- Hinged bottom of a pool robot's debris basket; it also holds the water inlet.
- Datum: centre of the basket frame's lower rim; x forward, z up.
- Frame: 106 × 232 mm outside, 10 mm corners, 2.8 mm walls.
- Hinge: 4 mm pins at x 60, z 6, in frame lugs at y ±103; opens 90° and stops there.
- A springy latch, 22 mm wide, is screwed under the rear at x −43 and rises behind the frame.
- The machine's nozzle enters from below at x 0: 28.6 × 144.6 mm at its foot, top at z −4.2.
- The basket stands on ribs at z −19.
- A rubber flap, 42 × 150 mm, covers the inlet; its three holes are at x 20, y 0 and ±50.
- Load: 50 N of wet sand when lifted.
- Chlorinated water; 60,000 a year.

Polypropylene is tough, light and withstands chlorine at pool strength, and one moulding can hold pan, inlet, hinge arms and latch seat. The wall is 2.3 mm.

A trough 66 mm wide and 19 mm deep runs from end to end. It reaches the supporting ribs and brings the inlet down over the nozzle. The inlet is 29.6 × 145.6 mm at the bottom, about 0.5 mm clear on each side, with a 30° flare to find the nozzle. Its walls rise to z 30, so debris must pile up 47 mm in the trough before it reaches the flap. The flap buttons onto three pegs.

The hinge arms are 4.4 mm thick and tied to the trough by webs, which carry about half the sand's weight, 24 N, to the pins; the latch carries the other 26 N. Heels on the arms stop the open floor at 90°. A lip laps inside the frame's rear wall, and a ramped shroud protects the latch. Two slides form the arms.

The part in FreeCAD (millimetres):

```python
"""Basket floor. A shallow pan, hinged along the front edge; the inlet stands in its trough."""

import math
import FreeCAD as App
import Part
from FreeCAD import Vector

WALL = 2.8
DRAFT = 0.6                          # least draft, on ribs, bosses and bores
SMALL_BOSS = 6.0
SMALL_PILOT = 2.3
SIDES = (-1, 1)                      # right, left
INTAKE_L = 140
INTAKE_W = 24
LEAD_IN = 30                         # the inlet's flare and the ramps of the latch's shroud, from the vertical
BASKET_L, BASKET_W, BASKET_R, BASKET_TAPER = 106, 232, 10, 1.0
PAN_DEPTH = 6
PAN_FRONT = 9
PAN_T = 2.3
TROUGH, TROUGH_X, TROUGH_LEAN, TROUGH_R = 19, (-33, 33), 4, 7   # the floor's trough: depth, edges, how far each side leans in, and its blends
DOOR_X, DOOR_Z, DOOR_Y, DOOR_PIN, ARM_T, ARM_L = 60, 6, 103, 4, 4.4, 26
THROAT_Z, FLAP_T, FLAP_PEGS = 30, 1.5, (-50, 0, 50)
LATCH_X = -53.6
LATCH_SCREW_X = -43
UP = (0, 0, 1)


def slope(angle):
    return math.tan(math.radians(angle))


def pin(at, d, length, way=UP, draft=DRAFT):
    """A boss or a cored hole, d across at its start and narrowing by its draft."""
    if draft:
        return Part.makeCone(d / 2, d / 2 - length * slope(draft), length, Vector(*at), Vector(*way))
    return Part.makeCylinder(d / 2, length, Vector(*at), Vector(*way))


def pilot(at, way, d, depth):
    """The cored hole for a tapping screw, d across half way down, with its lead-in."""
    return pin(at, d + depth * slope(DRAFT), depth, way).fuse(pin(at, d + 1.2, 0.6, way, 45))


def rounded(corners, radii):
    """A closed wire through the corners, each rounded to its own radius."""
    bends = []
    for i, (corner, r) in enumerate(zip(corners, radii)):
        a = (corners[i - 1] - corner).normalize()
        b = (corners[(i + 1) % len(corners)] - corner).normalize()
        half = a.getAngle(b) / 2
        reach = r / math.tan(half)
        middle = corner + (a + b).normalize() * (r / math.sin(half) - r)
        bends.append((corner + a * reach, middle, corner + b * reach, r))
    edges = []
    for i, (start, middle, end, r) in enumerate(bends):
        if r:
            edges.append(Part.Arc(start, middle, end).toShape())
        edges.append(Part.LineSegment(end, bends[(i + 1) % len(bends)][0]).toShape())
    return Part.Wire(edges)


def pad(at, w, h, depth, r=0, draft=DRAFT):
    """A rib, pad or pocket, w by h about the point at, narrowing by its draft; a negative depth goes down."""
    x, y, z = at

    def section(rise, inset):
        a, b = w / 2 - inset, h / 2 - inset
        corners = [Vector(x + i * a, y + j * b, z + rise) for i, j in ((-1, -1), (1, -1), (1, 1), (-1, 1))]
        return rounded(corners, [r - inset if r else 0] * 4)

    if draft:
        return Part.makeLoft([section(0, 0), section(depth, abs(depth) * slope(draft))], True, True)
    return Part.Face(section(0, 0)).extrude(Vector(0, 0, depth))


def through(profile, half, y=0):
    """A side profile of (x, z) corners, run across the robot to both sides of y."""
    points = [Vector(x, y - half, z) for x, z in profile]
    return Part.Face(Part.makePolygon(points + points[:1])).extrude(Vector(0, 2 * half, 0))


def turned(profile):
    """A profile of (r, z) corners, turned about z."""
    points = [Vector(r, 0, z) for r, z in profile]
    return Part.Face(Part.makePolygon(points + points[:1])).revolve(Vector(0, 0, 0), Vector(0, 0, 1), 360)


def throat(grow=0):
    """The basket's inlet, which drops over the machine's nozzle."""
    return pad((0, 0, -TROUGH), INTAKE_W + 5.6 + 2 * grow, INTAKE_L + 5.6 + 2 * grow, TROUGH + THROAT_Z, 5 + grow, 1)


def pan(inset=0):
    """The floor's body, or the room in it: the trough for sand runs from end to end, flush with the frame's walls, and blends into the pan."""
    shift, (x0, x1) = inset * slope(37), TROUGH_X
    step = [(x0 + shift, inset - PAN_DEPTH), (x0 + TROUGH_LEAN + shift, inset - TROUGH),
            (x1 - TROUGH_LEAN - shift, inset - TROUGH), (x1 - shift, inset - PAN_FRONT)]
    corners = [(-BASKET_L, 1), (-BASKET_L, inset - PAN_DEPTH), *step, (BASKET_L, inset - PAN_FRONT), (BASKET_L, 1)]
    radii = [0, 0, TROUGH_R + inset, TROUGH_R - inset, TROUGH_R - inset, TROUGH_R + inset, 0, 0]
    side = Part.Face(rounded([Vector(x, -BASKET_W, z) for x, z in corners], radii))
    outline = pad((0, 0, 0), BASKET_L - 2 * inset, BASKET_W - 2 * inset, -(TROUGH + 1), BASKET_R - inset, BASKET_TAPER)
    body = outline.common(side.extrude(Vector(0, 2 * BASKET_W, 0))).Solids[0]
    rim = [e for e in body.Edges if e.BoundBox.ZMax < inset - PAN_DEPTH + 0.1
           and (abs(e.CenterOfMass.y) > 100 or abs(e.CenterOfMass.x) > 45)]
    return body.makeFillet(3 - inset, rim)


def lip(inset, z, h, draft):
    return pad((0, 0, z), BASKET_L - 2 * inset, BASKET_W - 2 * inset, h, BASKET_R - inset, draft)


back, tip = LATCH_X - 5.8, -PAN_DEPTH - 5.6
shroud = [(back, 0), (back - tip * slope(LEAD_IN), tip), (LATCH_X + 5, -PAN_DEPTH), (LATCH_X + 5, 20), (back + 7 * slope(LEAD_IN), 20), (back, 13)]
core = pan(1)                        # ribs and webs end within the floor's thickness

floor = pan().cut(pan(PAN_T))
tongue = lip(WALL + 0.7, 0, 3, 4).fuse(lip(1.5, 0, PAN_T - PAN_DEPTH - 0.3, 4))                # a lip laps inside the frame's rear wall
tongue = tongue.cut(lip(WALL + 2.1, 3, -8, 1)).cut(pad((TROUGH_X[0] + 44, 0, -PAN_DEPTH), 100, 300, 12, draft=-2))
floor = floor.fuse(tongue).removeSplitter()

room = core.fuse(pad((0, 0, -1), 100, 200, 40))
ribs = [pad((19.5, y, 1 - TROUGH), 8.6, 3.8, TROUGH + THROAT_Z - 1).common(room) for y in FLAP_PEGS]
floor = floor.multiFuse([throat(2.1)] + ribs).removeSplitter()
peg = turned([(0, 0), (1.35, 0), (1.35, FLAP_T + 0.05), (1.58, FLAP_T + 0.1), (1.58, FLAP_T + 0.6), (0.9, FLAP_T + 2.5), (0, FLAP_T + 2.5)])   # the flap is buttoned onto these
floor = floor.multiFuse([peg.translated(Vector(20, y, THROAT_Z)) for y in FLAP_PEGS]).removeSplitter()
floor = floor.cut(throat()).cut(pad((0, 0, -TROUGH), INTAKE_W + 8, INTAKE_L + 8, 2.3, 6.2, LEAD_IN))

blocks = [pad((LATCH_X - 1.8, 0, -WALL), 8, 42, WALL, 2, 0), pad((LATCH_X - 2.7, 0, 0), 6.2, 42, 20, 2)]
blocks += [pad((LATCH_X, s * 14, -WALL), 14, 2.2, tip).cut(core) for s in SIDES]
floor = floor.multiFuse([block.common(through(shroud, 22)) for block in blocks]).removeSplitter()   # shroud of the latch, ramped above, on two skids
floor = floor.cut(pad((LATCH_X - 1.65, 0, -WALL), 3.7, 22.6, WALL, draft=0))
floor = floor.cut(pad((LATCH_X - 0.5, 0, 20), 6.6, 37, -20))
floor = floor.fuse(pin((LATCH_SCREW_X, 0, PAN_T - PAN_DEPTH), SMALL_BOSS, 7.5)).removeSplitter()
floor = floor.cut(pilot((LATCH_SCREW_X, 0, -PAN_DEPTH), UP, SMALL_PILOT, 8.2))

for s in SIDES:
    y = s * (DOOR_Y + 0.2 + ARM_T / 2)
    r, y0, low = 5.4, y - ARM_T / 2, DOOR_Z + 10.8 - ARM_L
    a, b = Vector(DOOR_X - r, y0, DOOR_Z), Vector(DOOR_X + r, y0, DOOR_Z)
    c, d = Vector(DOOR_X + r, y0, low), Vector(DOOR_X - r, y0, low)
    slot = Part.Wire([
        Part.Arc(a, Vector(DOOR_X, y0, DOOR_Z + r), b).toShape(),
        Part.LineSegment(b, c).toShape(),
        Part.Arc(c, Vector(DOOR_X, y0, low - r), d).toShape(),
        Part.LineSegment(d, a).toShape(),
    ])
    arm = Part.Face(slot).extrude(Vector(0, ARM_T, 0))
    heel = through([(DOOR_X + x, DOOR_Z + z) for x, z in ((0, -3), (5.3, -3), (8, 3), (8, 7.2), (5.4, 7.2), (0, 3))], ARM_T / 2, y)   # heel: the stop of the open floor
    arm = arm.fuse(heel).removeSplitter()
    # a web ties the arm to the trough
    web = through([(24, 0), (DOOR_X - 3, 0), (DOOR_X - 3, -14), (24, -14)], ARM_T, y).common(pad((40, y, 0), 40, 3, -15))
    floor = floor.multiFuse([arm, web.cut(core), pad((DOOR_X - 4.2, y, 0), 8.4, ARM_T, -WALL, draft=0)]).removeSplitter()
    floor = floor.cut(pin((DOOR_X, s * DOOR_Y, DOOR_Z), DOOR_PIN - 0.04, ARM_T + 1, (0, s, 0), 0))

result = floor
Part.show(result)
```
